Suspension arm for a four-wheeled delivery robot. Each wheel has an upper and a lower one, so 16,000 are needed a year.

Take the inner pin's axis as zero, and x along it from the damper's middle:
- The inner pin is 10 mm, between frame plates at x = −64.1 and +38.1. Plastic bushes are given: 10 × 12 × 10, with a flange 1 thick.
- At 102 mm out, a 10 mm pin carries an upright, 45.8 wide over its bushes.
- On the lower arm a damper eye, also 45.8 wide, sits on a 10 mm pin at 50 mm.
- The damper's spring, 38 in diameter, passes through the upper arm between 35 and 78 mm out.
- The arm swings from −15° to +10°.
- Worst load on the lower arm: 900 N up at the outer pin, with 940 N pull. On the upper arm: 940 N push.
- Grit, water and salt; no greasing.

At 16,000 a year a forging die pays if one shape serves every place. The arm is therefore symmetrical about its mid-plane, and turned over it fits the other side. It is 6061-T6, forged flat.

A barrel 99.4 mm long takes the two bushes, with 0.35 mm of play at each plate. From it two prongs run outward, each 12 mm thick and 46 mm apart. The gap takes the upright and the damper eye, and leaves the spring 4 mm on each side where it passes.

The eyes are 21 mm high and the prongs between them 13 mm. Just outside the damper eye the moment is 900 × 44 = 39,600 N mm on two sections of 12 × 13 mm, which gives about 59 MPa. That is well below the alloy's yield.

Only the side faces are milled. The bores are reamed in line, 12 mm for the bushes and 10 mm for the pins. The fork's mouth widens by 1 mm a side to guide the upright in. Anodising resists the salt.

The model, in CadQuery:

```python
"""Wishbone. One forging serves above and below; the damper stands on the lower one and passes through the upper."""

import cadquery as cq

WHEELBASE = 480
AXLE_X = WHEELBASE / 2
LEAD_IN = 0.5  # chamfer at the mouth of a bore
BUSH_FLANGE = 1
ARM_L = 102
ARM_R = 10.5
ARM_T = 13
FORK_IN, FORK_OUT, DAMPER_ON_ARM, ARM_WEB, FORK_LEAD = 23, 35, 50, 27, (1, 3)
BUSH_D = 12
PIN_D = 10
FORGE_DRAFT = 3
PLATE = 7.94
BOX_X = 168
FRAME_X = 286
BAY_X0, BAY_X1 = BOX_X + PLATE, FRAME_X - PLATE
WELD_PLAY = 0.35
ARM_X0, ARM_X1 = BAY_X0 - AXLE_X + BUSH_FLANGE + WELD_PLAY, BAY_X1 - AXLE_X - BUSH_FLANGE - WELD_PLAY


def outline(points):
    """A face through corners (x, y) or (x, y, radius)."""
    face = cq.Sketch().polygon([p[:2] for p in [*points, points[0]]])
    for x, y, r in (p for p in points if len(p) == 3):
        face = face.reset().vertices(cq.selectors.NearestToPointSelector((x, y, 0))).fillet(r)
    return face.reset()


def arm_forging():
    wide, narrow, tip = FORK_OUT + 1.5, FORK_IN - 1.5, ARM_L + ARM_R + 3
    plan = outline([(ARM_X0 - 1.5, -ARM_R - 3), (ARM_X1 + 1.5, -ARM_R - 3), (ARM_X1 + 1.5, ARM_R + 2, 4), (wide, ARM_WEB + 2, 8), (wide, tip), (narrow, tip), (narrow, ARM_WEB, 9),
                    (-narrow, ARM_WEB, 9), (-narrow, tip), (-wide, tip), (-wide, ARM_WEB + 4, 8), (ARM_X0 - 1.5, ARM_R + 2, 4)])
    side = (
        cq.Sketch()
        .push([(0, 0), (DAMPER_ON_ARM, 0), (ARM_L, 0)])
        .circle(ARM_R)
        .reset()
        .push([(ARM_L / 2, 0)])
        .rect(ARM_L, ARM_T)
        .reset()
        .clean()
        .vertices(cq.selectors.BoxSelector((1, -ARM_T, -1), (ARM_L - 1, ARM_T, 1)))
        .fillet(5)
        .reset()
    )
    return (
        cq.Workplane("XY")
        .placeSketch(plan)
        .extrude(ARM_R + 1, both=True, taper=FORGE_DRAFT)
        .intersect(cq.Workplane("YZ").placeSketch(side).extrude(80, both=True))
    )


FORK_MOUTH = [(FORK_IN, ARM_L + ARM_R - FORK_LEAD[1]), (FORK_IN + 2 * FORK_LEAD[0], ARM_L + ARM_R + FORK_LEAD[1])]
ARM_FACED_FROM = DAMPER_ON_ARM - ARM_R - 1
FACED_L = ARM_L + 25 - (ARM_FACED_FROM - 5)

ends = cq.Workplane("XY", origin=(ARM_X0, -20, 0)).box(ARM_X1 - ARM_X0, ARM_L + 40, 40, centered=(False, False, True))
inside = (
    cq.Workplane("XY", origin=(0, ARM_FACED_FROM - 5, 0))
    .box(2 * FORK_IN, FACED_L, 40, centered=(True, False, True))
    .edges("|Z")
    .fillet(4.76)
)
outside = (
    cq.Workplane("XY", origin=(FORK_OUT, ARM_FACED_FROM - 5, 0))
    .box(9.53, FACED_L, 40, centered=(False, False, True))
    .edges("|Z and <X")
    .fillet(4.76)
)
mouth = (
    cq.Workplane("XY")
    .polyline([*FORK_MOUTH, *((-x, y) for x, y in reversed(FORK_MOUTH))])
    .close()
    .extrude(20, both=True)
)
bush_bore = cq.Workplane("YZ").circle(BUSH_D / 2).extrude(80, both=True)
pin_bores = cq.Workplane("YZ").pushPoints([(DAMPER_ON_ARM, 0), (ARM_L, 0)]).circle(PIN_D / 2).extrude(80, both=True)

arm = (
    arm_forging()
    .intersect(ends)
    .cut(inside)
    .cut(outside)
    .cut(outside.mirror("YZ"))
    .cut(mouth)
    .cut(bush_bore)
    .cut(pin_bores)
)

# lead-ins: both ends of the bush bore, the +X end of each pin bore
arm = (
    arm.edges("%CIRCLE")
    .filter(lambda e: e.IsClosed() and (e.Center().x > FORK_IN + 1 or e.Center().x < -FORK_OUT - 1))
    .chamfer(LEAD_IN)
)

result = arm
```
